A levelling link ends at the wrist of a palletizing robot, and this pin carries its eye from one side only. The datum is the face of the wrist's lug, which has a 40 mm bore 8 mm deep with six M6 threads on a 27 mm circle in its floor; nothing can be reached from behind. Outward from the face come a loose ring 48 mm across and 8 mm long, a 40 x 62 x 15 mm tapered roller bearing, an 8 mm spacer and a second such bearing. The eye spans 2 to 52 mm, and its outer 6 mm on each side hold lip seals for a 48 mm running surface. The link swings through 115° and loads the middle of the eye with up to 5 kN, in dust.

With no access behind the lug, the screws have to go in from the pin's free end. Six 6.6 mm holes run right through it, with the M6 heads sunk flush with its end face.

The shank is 40.03 mm where the bearings sit, for a tight fit, and 39.98 mm at the foot, which enters the lug's bore. The foot goes 7.5 mm into that bore, so it stays 0.5 mm off the floor and the screws clamp ring, bearings and spacer instead. A shoulder at 46 mm closes that stack. Beyond it the pin is 48 mm across for 8 mm and serves as the outer seal's running surface. A 64 x 5 mm head covers the eye's bore, 2 mm clear of the eye.

At the lug, 5,000 N x 27 mm on the drilled section gives about 25 MPa. I turn it from heat-treated 42CrMo4 and grind the bearing seats. The seal's running surface is plunge-ground too, as turning marks would wear the lip and let dust in.

The model, in build123d:

```python
"""Wrist link pin."""

import math
from typing import NamedTuple
from build123d import *

SIDE = Rot(90, 0, 0)  # the plane of the arm: x to the rear, y up, z toward the near side
FLIP = Rot(180, 0, 0)


def polar(radius, degrees, start=(0, 0)):
    return (start[0] + radius * math.cos(math.radians(degrees)), start[1] + radius * math.sin(math.radians(degrees)))


def circle_of(count, diameter, first=0):
    return tuple(polar(diameter / 2, first + 360 * k / count) for k in range(count))


def up(x, y, z, turn=0):
    """A face that looks along +z."""
    return Pos(x, y, z) * Rot(0, 0, turn)


def down(x, y, z, turn=0):
    """A face that looks along -z."""
    return up(x, y, z, turn) * FLIP


METRIC = {3: (0.5, 5.5, 2.5, 3.4, 6.5), 4: (0.7, 7, 3, 4.5, 8), 5: (0.8, 8.5, 4, 5.5, 10), 6: (1, 10, 5, 6.6, 11), 8: (1.25, 13, 6, 9, 15),
          10: (1.5, 16, 8, 11, 18), 12: (1.75, 18, 10, 13.5, 20), 16: (2, 24, 14, 17.5, 26), 20: (2.5, 30, 17, 22, 33), 24: (3, 36, 19, 26, 40)}


class Bolts(NamedTuple):
    """A group of cap screws. face: the tapped face in its piece; grip: from there to the heads."""
    size: int
    length: int
    grip: float
    spots: tuple
    face: Location = Pos()
    fine: float = 0  # the pitch, if it isn't coarse

    @property
    def pitch(self):
        return self.fine or METRIC[self.size][0]

    @property
    def depth(self):
        return self.length - self.grip + max(2, math.ceil(1.5 * self.pitch))

    @property
    def drilled(self):
        return self.length - self.grip + 2 + math.ceil(2.5 * self.pitch)

    def holes(self, face, sunk=0):
        """Their clearance holes in the clamped piece; face bears the heads, sunk below its surface."""
        return Holes(face, self.spots, METRIC[self.size][3], self.grip, METRIC[self.size][4], sunk)


class Holes(NamedTuple):
    """Plain holes below a face, with a counterbore or spot face above it."""
    face: Location
    spots: tuple
    d: float
    depth: float
    sink_d: float = 0
    sunk: float = 0


class Seat(NamedTuple):
    """A machined face, land across, with a stepped bore: (diameter, depth), widest first."""
    face: Location
    land: float
    steps: tuple = ()
    seal: float = 0  # the depth of the lead-in, where a seal enters
    sealed: int = 0  # the step that it enters

    @property
    def lead_ins(self):
        """Depth and angle of the chamfer at each step that has one."""
        return {0: (LEAD_IN, 45)} | ({self.sealed: (self.seal, SEAL_ANGLE)} if self.seal else {}) if self.steps else {}


class Round(NamedTuple):
    """A turned piece that begins at z = start: steps (diameter, up to z) outside and inside; every edge is chamfered."""
    start: float
    outside: tuple
    inside: tuple = ()
    edge: float = 0.5

    def line(self, way):
        """Points (radius, z) of the outside (way 1) or the inside (-1)."""
        steps = self.outside if way > 0 else self.inside or ((0, self.outside[-1][1]),)
        radii = [-way * math.inf, *(d / 2 for d, _ in steps), -way * math.inf]
        points, low = [], self.start
        for (before, r, after), (_, high) in zip(zip(radii, radii[1:], radii[2:]), steps):
            first, last = (bool(r) and way * (r - other) > self.edge for other in (before, after))
            points += [(r - way * self.edge, low), (r, low + self.edge)] if first else [(r, low)]
            points += [(r, high - self.edge), (r - way * self.edge, high)] if last else [(r, high)]
            low = high
        return points


class Motor(NamedTuple):
    """z = 0 is the flange's face; the shaft points to +z."""
    square: float
    corner_d: float
    flange: float
    spigot: float
    circle: float
    screw: int
    shaft_d: float
    shaft: float
    collar: float  # the shaft's shoulder
    key: tuple  # width, height above the axis
    end_screw: tuple  # size, length, thickness of what it clamps the gear with
    body: float
    brake: tuple  # diameter, length
    encoder: tuple
    kg: float


class Gears(NamedTuple):
    module: float
    pinion: int
    wheel: int
    width: float
    web: float
    pilot: float

    @property
    def distance(self):
        return self.module * (self.pinion + self.wheel) / 2


SHOULDER = (-300, 570)
LOWER_ARM, FOREARM = 950, 1010
FLANGE_AHEAD = 170
CRANK_FRONT = polar(300, 140)
BASE_TURN, ARM_LEAN, FOREARM_RISE = -36, 30, 11
ARM_ANGLE = 90 - ARM_LEAN
ELBOW = polar(LOWER_ARM, ARM_ANGLE, SHOULDER)
WRIST = polar(FOREARM, 180 - FOREARM_RISE, ELBOW)
AT_BASE = Rot(0, 0, BASE_TURN)
AT_FOREARM = SIDE * up(*ELBOW, 0, -FOREARM_RISE)
AT_WRIST = Pos(WRIST[0], 0, WRIST[1])
STOCK = 4
LEAD_IN = 1
PRESS = 0.03
SEAL_ANGLE = 30
BIG_MOTOR = Motor(180, 232, 18, 114.3, 200, 12, 35, 79, 29, (10, 20.5), (8, 25, 6), 150, (150, 55), (116, 45), 23)
LONG_MOTOR = BIG_MOTOR._replace(body=187, kg=28)
SMALL_MOTOR = Motor(100, 134, 10, 95, 115, 8, 16, 39, 24, (5, 10), (5, 12, 3), 110, (86, 40), (72, 35), 5.6)
GEARS_1 = Gears(2.5, 28, 105, 24, 14, 136)
BEARING = (40, 62, 15)  # 32908
PIVOT_SEAL = (48, 62, 6)
PIVOT_GAP = 2
RING_LENGTH = PIVOT_SEAL[2] + PIVOT_GAP
EYE_WIDTH = 50
PIN_PILOT, PIN_HEAD = 8, (64, 5)
PIN_SPOTS = circle_of(6, 27, 30)
PIN_LENGTH = EYE_WIDTH + 2 * PIVOT_GAP  # from the lug's face to the head
TUNNEL = (320, 520, 170)  # width, face from the axis, top
TUNNEL_MOUTH = (260, 104, 92)  # width, height, centre above the floor
PANEL_FACE = Pos(0, TUNNEL[1], TUNNEL_MOUTH[2]) * Rot(0, 0, 180) * SIDE
PANEL = (304, 144, 6)
WASHER_6 = (6.4, 12, 1.6)
GASKET_GAP = WASHER_6[2]
TUNNEL_FLOOR = TUNNEL_MOUTH[2] - TUNNEL_MOUTH[1] / 2
EARTH_BAR, EARTH_PITCH = (112, 16, 10), 14
EARTH_BAR_SCREWS = Bolts(6, 20, EARTH_BAR[2], ((-48, 0), (48, 0)), up(92, 418, TUNNEL_FLOOR + 6, 90))  # its two bosses are left bare
EARTH_TERMINALS = Bolts(5, 8, 0, tuple(((k - 2.5) * EARTH_PITCH, 0) for k in range(6)), up(0, 0, EARTH_BAR[2]))
MOTOR_1_TURN = 84
SOCKET_SPOTS = ((-64, -26), (64, -26))
SOCKET_TAIL = 14
UNION_SPOTS, BULKHEAD_TAIL = ((-78, 32), (-44, 32)), 14
EARTH_SPOT = (-110, 32)
MOTOR_1_SPOT = polar(GEARS_1.distance, MOTOR_1_TURN)
MOTOR_1_PAD = 336
AT_SHOULDER = SIDE * Pos(*SHOULDER)
MOTOR_1_SCREWS = Bolts(12, 35, BIG_MOTOR.flange, circle_of(4, BIG_MOTOR.circle, 45), up(*MOTOR_1_SPOT, MOTOR_1_PAD, 90))
MOTOR_2_SCREWS = MOTOR_1_SCREWS._replace(face=AT_SHOULDER * down(0, 0, -50))
TIP_HALF = 75
MOTOR_3_TURN = 110  # its plugs and their cables stay behind the forearm
MOTOR_3_SCREWS = MOTOR_2_SCREWS._replace(face=down(0, 0, -65, MOTOR_3_TURN))
CAM_WIDTH = 14
PLUNGER_LEVEL = 8
WRIST_FACE = 108
MOTOR_4_PAD = 0
MOTOR_4_SCREWS = Bolts(8, 20, SMALL_MOTOR.flange, circle_of(4, SMALL_MOTOR.circle, 45), up(-FLANGE_AHEAD, 0, MOTOR_4_PAD, 90))
WRIST_PIN_SEAT = Seat(SIDE * up(*CRANK_FRONT, WRIST_FACE), 90, ((BEARING[0], PIN_PILOT),))
WRIST_PIN_SCREWS = Bolts(6, 75, PIN_PILOT + PIN_LENGTH - 1, PIN_SPOTS, WRIST_PIN_SEAT.face * Pos(0, 0, -PIN_PILOT))
OUTLET_SCREWS = Bolts(6, 12, 3, ((-14, 0), (14, 0)), Pos(-250, -20, -14) * Rot(0, 0, -90) * SIDE)
AT_SWITCH = up(-74, TIP_HALF - CAM_WIDTH / 2, MOTOR_4_PAD)
SWITCH = (50, 30, 2 * PLUNGER_LEVEL)
SWITCH_SOCKET = 12
OUTLET_ANGLE = (76, 16, 22, 44, 3)  # width, below the screws, above them, forward, thickness
HOSE_ELBOW = (9, 22)  # height and reach of its port
HOSE_D = 8
OUTLET_SPOTS = ((-25, 20), (0, 31), (25, 26))  # across, forward: two air couplers and the signal socket
SOCKET_PLUG_END = (12, 10, 22)  # M12 x 1 to IEC 61076-2-101, from and to so far behind the socket's shoulder
LINK_PIN = Round(0.5 - PIN_PILOT, ((BEARING[0] - 0.02, 8), (BEARING[0] + PRESS, PIN_LENGTH - RING_LENGTH), (PIVOT_SEAL[0], PIN_LENGTH), (PIN_HEAD[0], PIN_LENGTH + PIN_HEAD[1])))
WRIST_PIN_HOLES = WRIST_PIN_SCREWS.holes(up(0, 0, PIN_LENGTH - 1), 6)


def turned(profile):
    """A solid of revolution about z from points (radius, z), or (radius, z, rounding)."""
    with BuildPart() as part:
        with BuildSketch(Plane.XZ) as sketch:
            Polygon(*[p[:2] for p in profile], align=None)
            for r, z, rounding in (p for p in profile if len(p) == 3):
                fillet(sketch.vertices().sort_by_distance((r, z, 0))[0], rounding)
        revolve(axis=Axis.Z)
    return part.part


def cutters(feature):
    """What machining a seat, a group of plain holes or a group of tapped holes takes away."""
    if isinstance(feature, Seat):
        over = STOCK + 3
        leads = {k: (deep * math.tan(math.radians(angle)), deep) for k, (deep, angle) in feature.lead_ins.items()}
        mouth = feature.steps[0][0] / 2 + leads[0][0] if feature.steps else 0
        profile, level = [(0, over), (feature.land / 2, over), (feature.land / 2, 0)] if feature.land else [(0, over), (mouth, over)], 0
        for k, (d, depth) in enumerate(feature.steps):
            profile += [(d / 2 + leads[k][0], level), (d / 2, level - leads[k][1])] if k in leads else [(d / 2, level)]
            profile.append((d / 2, level := -depth))
        return [feature.face * turned([*profile, (0, level)])]
    if isinstance(feature, Bolts):
        r, core = feature.size / 2, (feature.size - feature.pitch) / 2
        tool = turned([(0, 1), (r, 1), (r, -feature.depth), (core, -feature.depth), (core, -feature.drilled), (0, -feature.drilled - 0.36 * core)])
    else:
        r, top = feature.d / 2, feature.sunk + 1
        head = [(feature.sink_d / 2, top), (feature.sink_d / 2, 0), (r, 0)] if feature.sunk else [(r, top)]
        tool = turned([(0, top), *head, (r, -feature.depth - 1), (0, -feature.depth - 1 - 0.36 * r)])
    return [feature.face * Pos(*spot) * tool for spot in feature.spots]


def machine(features):
    """Cuts the features from the part that is being built."""
    for kind in (Seat, Bolts, Holes):
        if tools := [tool for feature in features if isinstance(feature, kind) for tool in cutters(feature)]:
            add(tools, mode=Mode.SUBTRACT, clean=kind is Seat)


def round_piece(shape, *features):
    with BuildPart() as part:
        add(turned(shape.line(1) + shape.line(-1)[::-1]))
        machine(features)
    return part.part


def motor_sockets(motor):
    """The mouths of the power and the encoder socket; each looks along the motor's +x."""
    return [Pos(x + 20, 0, z) * Rot(0, 90, 0) for x, z in
            ((motor.square / 2, 28 - motor.body), (motor.encoder[0] / 2, -motor.body - motor.brake[1] - motor.encoder[1] / 2))]


def point(place, x=0, y=0, z=0):
    return [round(v, 4) for v in (place * Pos(x, y, z)).position]


def heading(place, x=0, y=0, z=1):
    return [round(v, 7) for v in ((place * Pos(x, y, z)).position - place.position).normalized()]


UP = [0, 0, 1]
FAR = [0, 1, 0]
FRONT = [-1, 0, 0]
REAR = [1, 0, 0]
AT_MOTOR_1, AT_MOTOR_2 = MOTOR_1_SCREWS.face * FLIP, MOTOR_2_SCREWS.face * FLIP
AT_MOTOR_3 = AT_FOREARM * MOTOR_3_SCREWS.face * FLIP
AT_MOTOR_4 = AT_WRIST * MOTOR_4_SCREWS.face * FLIP
AT_OUTLETS = AT_WRIST * OUTLET_SCREWS.face
OUTLETS = [AT_OUTLETS * Pos(x, OUTLET_ANGLE[2] - OUTLET_ANGLE[4], z) * SIDE for x, z in OUTLET_SPOTS]
ELBOWS = [face * down(0, 0, -BULKHEAD_TAIL, turn) for face, turn in zip(OUTLETS, (180, 170))]
AT_BAR = AT_BASE * EARTH_BAR_SCREWS.face
AT_PANEL = AT_BASE * PANEL_FACE * Pos(0, 0, GASKET_GAP)
SOCKETS, UNIONS = ([AT_PANEL * Pos(*spot, PANEL[2]) for spot in spots] for spots in (SOCKET_SPOTS, UNION_SPOTS))
AT_EARTH = AT_PANEL * down(*EARTH_SPOT, 0)
INSIDE = heading(AT_EARTH)
AXIS_AMPS = (16, 17.2, 12.2, 4)  # at each joint's rated torque
MOTOR_LEADS = (4, 6, 4, 1)  # mm2 of phases and earth


def plug(on, by, face, exit=None, **more):
    return {"on": on, "by": by, "at": point(face), "out": heading(face), **({"exit": exit} if exit else {}), **more}


ENDS = {name: plug(f"{piece} housing-1", f"heavy-duty {pins}", place * down(0, 0, -SOCKET_TAIL), drawn=f"{piece} insert-1", amps=amps, mm2=mm2, keyed="coding pins", fitted_in_place=True)
        for place, (name, piece, pins, amps, mm2) in zip(SOCKETS, (("power", "Power socket", 21, 40, 6), ("signal", "Socket", 72, 10, 2.5)))}
ENDS["battery"] = {"board": "Battery board-1", "ref": "J1", "fitted_in_place": True}
ENDS["earth"] = {"on": "Earth screw-1", "by": "ring M8", "at": point(AT_EARTH), "out": heading(AT_EARTH, 0, 1, 0), "row": INSIDE}
for k, spot in enumerate(EARTH_TERMINALS.spots, 1):
    ENDS[f"bar{k}"] = {"on": f"Terminal screw-{k}", "by": "ring M5", "at": point(AT_BAR * EARTH_TERMINALS.face, *spot), "out": heading(AT_BAR, 0, 1, 0), "row": UP}
ENDS["overrun"] = plug("Limit switch body-1", "M12 4", AT_WRIST * AT_SWITCH * Pos(-SWITCH[0] - SWITCH_SOCKET, 0, PLUNGER_LEVEL) * Rot(0, -90, 0), UP)
ENDS["gripper"] = plug("Gripper socket-1", "M12 12", OUTLETS[2] * down(0, 0, -SOCKET_PLUG_END[2]), FAR)
CABLES = [{"kind": "12x0.25 robot cable", "from": "signal", "to": "gripper", "cores": [
    [net, str(33 + k), str(1 + k), colour, 1 if k < 2 else 0.1] for k, (net, colour) in enumerate(zip(
        ["TOOL_24V", "TOOL_0V", *(f"TOOL_IO{n}" for n in range(1, 11))], "brown blue white green pink yellow black grey red violet grey-pink red-blue".split()))]}]
CABLES += [{"kind": "4x0.25 robot cable", "from": "signal", "to": "overrun", "cores": [
    [net, str(45 + k), str(1 + k), colour, 0.1] for k, (net, colour) in enumerate(zip(("STOP_A", "STOP_A_BACK", "STOP_B", "STOP_B_BACK"), ("brown", "white", "blue", "black")))]}]
WIRES = [["PE", "power.PE", "bar1.1", "6 mm2 green-yellow flex"], ["PE", "earth.1", "bar2.1", "6 mm2 green-yellow flex"]]
for k in (1, 2):
    ENDS[f"union{k}"] = plug(f"Air union-{k}", "fitting", UNIONS[k - 1] * down(0, 0, 1 - BULKHEAD_TAIL))
    ENDS[f"outlet{k}"] = plug(f"Hose elbow-{k}", "fitting", ELBOWS[k - 1] * Pos(HOSE_ELBOW[1], 0, HOSE_ELBOW[0]) * Rot(0, 90, 0))
    CABLES.append({"kind": "black PU hose 8x5", "d": HOSE_D, "finish": "black rubber", "from": f"union{k}", "to": f"outlet{k}"})
for axis, size, number, unit, place, exits in ((1, "Main", 1, BIG_MOTOR, AT_MOTOR_1, (FRONT, FRONT)), (2, "Shoulder", 1, LONG_MOTOR, AT_MOTOR_2, (FAR, FAR)),
                                               (3, "Main", 2, BIG_MOTOR, AT_MOTOR_3, [heading(AT_MOTOR_3, 0, 1, 0)] * 2), (4, "Wrist", 1, SMALL_MOTOR, AT_MOTOR_4, (UP, REAR))):
    kinds = ("M17 6", "M12 8") if unit is SMALL_MOTOR else ("M40 6", "M17 8")
    amps, mm2 = AXIS_AMPS[axis - 1], MOTOR_LEADS[axis - 1]
    for name, part, kind, mouth, way in zip(("motor", "encoder"), ("housing", "encoder"), kinds, motor_sockets(unit), exits):
        ENDS[f"{name}{axis}"] = plug(f"{size} motor {part}-{number}", kind, place * mouth, way, keyed="cut to reach only its own motor")
    # net, contact of the power socket, contact of the motor's plug as it is marked, colour, amps
    phases = [(phase, 3 * axis - 2 + k, phase, colour, amps) for k, (phase, colour) in enumerate(zip("UVW", ("brown", "black", "grey")))]
    leads = [(f"3x{mm2} screened", phases)] if unit is SMALL_MOTOR else [(f"1x{mm2} screened", [phase]) for phase in phases]
    leads += [("2x0.5", [("BRAKE", 11 + 2 * axis, "+", "red", 1), ("BRAKE_0V", 12 + 2 * axis, "-", "blue", 1)])]
    signal = zip(("5V", "0V", "DATA_P", "DATA_N", "PTC_A", "PTC_B", "BAT", "BAT_0V"), ("red", "blue", "green", "yellow", "grey", "pink", "brown", "white"), (0.15, 0.15, *[0.01] * 6))
    CABLES += [{"kind": f"{kind} robot cable 600 V", "from": "power", "to": f"motor{axis}",
                "cores": [[f"M{axis}_{net}", str(first), second, colour, load] for net, first, second, colour, load in cores]} for kind, cores in leads]
    CABLES += [{"kind": "8x0.25 screened robot cable", "from": "signal", "to": f"encoder{axis}",
                "cores": [[f"E{axis}_{net}", str(8 * axis - 8 + k), str(k), colour, load] for k, (net, colour, load) in enumerate(signal, 1)]}]
    WIRES += [["PE", f"bar{axis + 2}.1", f"motor{axis}.PE", f"{mm2} mm2 green-yellow flex 600 V"],
              [f"VBAT>E{axis}_BAT", f"battery.{2 * axis - 1}", f"signal.{8 * axis - 1}", "AWG24 red", 0.01],
              [f"GND>E{axis}_BAT_0V", f"battery.{2 * axis}", f"signal.{8 * axis}", "AWG24 black", 0.01]]

result = round_piece(LINK_PIN, WRIST_PIN_HOLES)
```
